Valves, filters and an air tank sit in a sheet-steel cabinet on the back of a lifting arm's head. It needs a door that the rental firm's fitter takes right off for setting and filter changes, and that operators leave alone.

The cabinet's open front is 300 mm wide and 550 high outside. Each side wall has three M4 nuts on its inner face, 6.5 mm behind the front edge: one at mid-height and one 200 mm above and below. Tubes inside come to within 5 mm of the front edge. Just under the cabinet's floor, gauges stand in the way of anything that hangs more than 6 mm below it.

Expect dust, oil mist and knocks in transport. It should keep dirt out, but need not be watertight. 120 a year.

A shallow tray that slips over the cabinet's front does this without hinges. All four edges are folded back by 19 mm. They overlap the walls by 14 mm, which keeps dust out and stiffens the sheet against knocks. At the four corners, though, the folds alone would leave openings 4 mm square in front of the cabinet's edges, where dust and oil mist get in. So the corners are welded shut over their full depth and ground flush before painting. The face stays 3 mm clear of the cabinet's edges, so the tubes are not touched.

Inside, the tray leaves 0.5 mm at each side, where the screws draw it up, and 0.5 mm at top and bottom. A side gap of 0.2 mm would be too tight: paint on the two facing surfaces takes about 0.15 mm of it, and the folded widths of tray and cabinet each vary by some 0.3 mm, so many trays would jam. Of the 1 mm that both sides now have together, paint takes 0.3 mm and the folds 0.6 mm at worst, which leaves 0.1 mm. The tray is 305 mm wide outside. The lower edge hangs 2.5 mm below the floor and so clears the gauges.

Six 4.5 mm holes in the side folds, 11.5 mm from the face, meet the nuts. Screws from the side need a tool, which keeps operators out.

It is laser-cut from 2 mm DC01, which folds cleanly, and painted. The tray weighs about 3 kg, so one person can lift it off.

The part in FreeCAD (millimetres):

```python
"""Cabinet door, drawn lying on its outer face: x runs across it, y up from its mid-height and z toward the cabinet."""

import FreeCAD as App
import Part
from FreeCAD import Vector

SHEET, BEND_R, SEAM, DOOR_GAP = 2, 2, 0.5, 0.5  # the gap at each side has room for paint and for the spread of the folds
CABINET_W = 300
CABINET_H = 550
DOOR_LIP = 19
DOOR_SCREW = 11.5
DOOR_PITCH = 200
CLEARANCE = {4: 4.5, 5: 5.5, 6: 6.6, 8: 9, 10: 11, 12: 13.5, 16: 17.5}


def tray(length, width, depth):
    """Sheet folded on four sides, with its corners welded shut and ground flush."""
    blocks = []
    for inset in (0, SHEET):
        block = Part.makeBox(
            length - 2 * inset,
            width - 2 * inset,
            depth - inset,
            Vector(inset - length / 2, inset - width / 2, inset),
        )
        bottom = [e for e in block.Edges if abs(e.CenterOfMass.z - inset) < 1e-6]
        blocks.append(block.makeFillet(BEND_R + SHEET - inset, bottom))
    outer, inner = blocks
    return outer.cut(inner)


DOOR_SCREWS_Y = [k * DOOR_PITCH for k in (-1, 0, 1)]
DOOR = (CABINET_W + 2 * (SHEET + DOOR_GAP), CABINET_H + 2 * (SHEET + SEAM))

door = tray(*DOOR, DOOR_LIP)
for y in DOOR_SCREWS_Y:
    door = door.cut(
        Part.makeCylinder(CLEARANCE[4] / 2, 2 * DOOR[0], Vector(-DOOR[0], y, DOOR_SCREW), Vector(1, 0, 0))
    )

result = door
Part.show(result)
```
